- Closes the central hole in a robot joint's output flange after the last leak test, and backs a poured layer of silicone 1.2 mm thick that does the sealing.
- The hole is 12.99 mm across. At its bottom, 8.3 mm below the flange's face, lies a small ball bearing with rubber seals: its outer ring (13 mm outside, 10.4 mm inside) stands still in the flange.
- From that ring's face, the silicone must start at 4.8 mm.
- In the middle, a washer and screw head 6 mm across stand 3 mm high. They turn at up to 2,800 rpm against the flange and must never be touched.
- It goes in by hand from the front and must stay put while the silicone cures.
- Outdoor use, some grease behind it. 1,500 a year.

The plug has to grip the hole, stop at a set depth and stay off a spinning screw. A cup does all three. It is compression moulded in nitrile rubber, which stands the grease; the shape pulls straight off a simple core.

The outside is 13.3 mm, 0.3 mm over the hole, so it holds by its own squeeze. The skirt is 10.6 mm inside and lands on the bearing's outer ring alone, which turns with the flange and so doesn't rub. A height of 4.8 mm puts the closed end just where the silicone starts.

The closed end is 1.2 mm thick, which leaves 3.6 mm of depth inside and 0.6 mm over the screw head. A chamfer at the skirt's outer edge helps it into the hole. The mould parts at the end of the skirt, so no flash lies on the gripping band.

On its own, the plug leaves no way out for the air under it. On its way down it would squeeze that air from about 1.36 to 0.26 cm³, a fifth, and what the bearing's seals hold back could lift the plug or blow through the wet silicone. So it goes in with a nylon line 0.5 mm thick beside it, along the wall down to the bearing. The rubber can't close tightly round the line, and the air leaves there. Once the skirt has landed, the line is drawn out with a finger on the plug, and only then is the silicone poured.

The part in build123d (millimetres):

```python
"""Centre plug. A cup that clears the nose screw by 0.6 and backs the silicone, which seals; its skirt stops on the bearing's outer ring.
A nylon line beside it lets the air out as it goes in, and is drawn out before the silicone is poured"""

import math
from build123d import *

RECESS_D = 13
LEAD_IN = 0.3
PLUG_L = 4.8
PLUG_BORE = 10.6
PLUG_WEB = 1.2
RUBBER_GRIP = 0.3


def chamfered(corners):
    """(diameter, z) corners; one with a third number gives the two ends of a chamfer of that size."""
    points = []
    for k, (d, z, *size) in enumerate(corners):
        if not size:
            points.append((d, z))
            continue
        for other in (corners[k - 1], corners[(k + 1) % len(corners)]):
            part = size[0] / math.hypot((other[0] - d) / 2, other[1] - z)
            points.append((d + (other[0] - d) * part, z + (other[1] - z) * part))
    return points


def section(*corners):
    """Half the section of a round piece, to revolve about Z."""
    with BuildSketch(Plane.XZ) as half:
        with BuildLine():
            Polyline([(d / 2, z) for d, z in chamfered(corners)], close=True)
        make_face()
    return half.sketch


with BuildPart() as plug:
    revolve(section(
        (PLUG_BORE, 0), (RECESS_D + RUBBER_GRIP, 0, LEAD_IN), (RECESS_D + RUBBER_GRIP, PLUG_L), (0, PLUG_L),
        (0, PLUG_L - PLUG_WEB), (PLUG_BORE, PLUG_L - PLUG_WEB, LEAD_IN)), Axis.Z)

result = plug.part
```
